- Closes one end of a desktop printer's base and carries the bed's guide rods and one end of its belt drive. The same piece serves front and rear.
- Sizes are from the middle plane and the table.
- Guide rods: 8 mm, 85 to each side, axes 49.5 up. They slide in lengthwise. The bed carriage passes overhead at 55.5.
- Side rails: 3 mm plates, 120.5 to each side. Belt brackets: 3 mm plates, 6 to each side. Each ends in two upright tabs, 7 x 3, at 21 centres about a height of 25, with a captive M3 nut midway.
- A rod clamp and a switch need M3 holes 66 to each side, 15 and 35 up.
- The belt pulls the two brackets inwards with up to 95 N together, when the motor stalls.
- Pupils handle it. 600 a year.

Everything that meets this piece does so square to one plane, so it is a flat 3 mm S235 plate, laser cut, tumbled for safe edges and powder coated.

The rods decide the top edge. A closed eye with 2 mm of steel over the hole would reach 55.6 mm and touch the carriage. The ears therefore stop at 52.5 mm and are open on top. Their mouth is 6.5 mm wide, so an 8 mm rod cannot lift out. The seats are cut at 8.2 mm to leave a sliding fit under the coat.

The belt bends the plate between the rails: 47.5 N × 114.5 mm = 5.4 N m. At the bracket slots 20.6 mm of height is left, or 31 mm³, which gives 175 MPa against a yield of 235.

Slots are 3.5 x 7.5 mm with relieved corners, so square tabs seat fully. The plate stands on two feet, 25 mm wide and 6 mm high. More M3 holes at 35 mm take accessories.

The model, in build123d:

```python
"""End plate, lying flat: x runs from the middle plane, and y is the height over the table, which the names below call Z."""

from functools import cache
from build123d import *

T = 3  # plate thickness
PLAY = 0.5  # slot over tab; the powder coat takes 0.28 of it
TAB_W = 7
TAB_PITCH = 21
RELIEF_D = 1  # in the slots' corners
M3_HOLE = 3.4
SIDE_X = 120.5  # middle of a side plate
BASE_Z = 25  # middle of the rails and of all base joints
BRACKET_X = 6  # middle of a belt bracket
ROD_D = 8
ROD_SEAT_D = 8.2  # 8.06 once coated
Y_ROD_X, Y_ROD_Z = 85, 49.5
END_X, END_H, END_R = 130, 45, 5
END_FOOT_W, END_FOOT_H, END_FOOT_SLANT = 25, 6, 2.5
ROD_EAR_W, ROD_EAR_Z, ROD_EAR_MOUTH = 20, 52.5, 6.5
SPARE_X, SPARE_PITCH = (35, 66), 20  # holes for accessories
SPARE_Z = (BASE_Z - SPARE_PITCH / 2, BASE_Z + SPARE_PITCH / 2)
SIDES = (-1, 1)


def outline(*corners):
    """A polygon through corners (x, y), rounded at those given as (x, y, radius)."""
    with BuildSketch() as shape:
        with BuildLine():
            Polyline(*[c[:2] for c in corners], close=True)
        make_face()
        for x, y, radius in (c for c in corners if len(c) == 3):
            fillet(shape.vertices().sort_by_distance((x, y, 0))[0], radius)
    return shape.sketch


def symmetric(*half):
    """The outline whose right half runs through these corners."""
    return outline(*half, *[(-x, *rest) for x, *rest in reversed(half)])


@cache
def slots(play=PLAY, longer=0):
    """Two slots along x with the screw's hole between them; they may be longer toward -x."""
    length = TAB_W + play + longer
    with BuildSketch() as seat:
        with Locations(*[((s * TAB_PITCH - longer) / 2, 0) for s in SIDES]):
            Rectangle(length, T + PLAY)
            with GridLocations(length - RELIEF_D, T + PLAY, 2, 2):
                Circle(RELIEF_D / 2)
        Circle(M3_HOLE / 2)
    return seat.sketch


foot, ear_in, ear_out = END_X - END_FOOT_W, Y_ROD_X - ROD_EAR_W / 2, Y_ROD_X + ROD_EAR_W / 2
with BuildPart() as plate:
    with BuildSketch():
        add(symmetric((foot - END_FOOT_SLANT, END_FOOT_H, 1), (foot, 0, 1), (END_X, 0, END_R), (END_X, END_H, END_R),
                      (ear_out, END_H, 1), (ear_out, ROD_EAR_Z, 1), (ear_in, ROD_EAR_Z, 1), (ear_in, END_H, 1)))
        # the ears close more than half way round the rods
        with Locations(*[(s * Y_ROD_X, Y_ROD_Z) for s in SIDES]):
            Circle(ROD_SEAT_D / 2, mode=Mode.SUBTRACT)
            Rectangle(ROD_EAR_MOUTH, ROD_D, align=(Align.CENTER, Align.MIN), mode=Mode.SUBTRACT)
        with Locations(*[Location((s * x, BASE_Z), 90) for s in SIDES for x in (BRACKET_X, SIDE_X)]):
            add(slots(), mode=Mode.SUBTRACT)
        with Locations(*[(s * x, z) for s in SIDES for x in SPARE_X for z in SPARE_Z]):
            Circle(M3_HOLE / 2, mode=Mode.SUBTRACT)
    extrude(amount=T)

result = plate.part
```
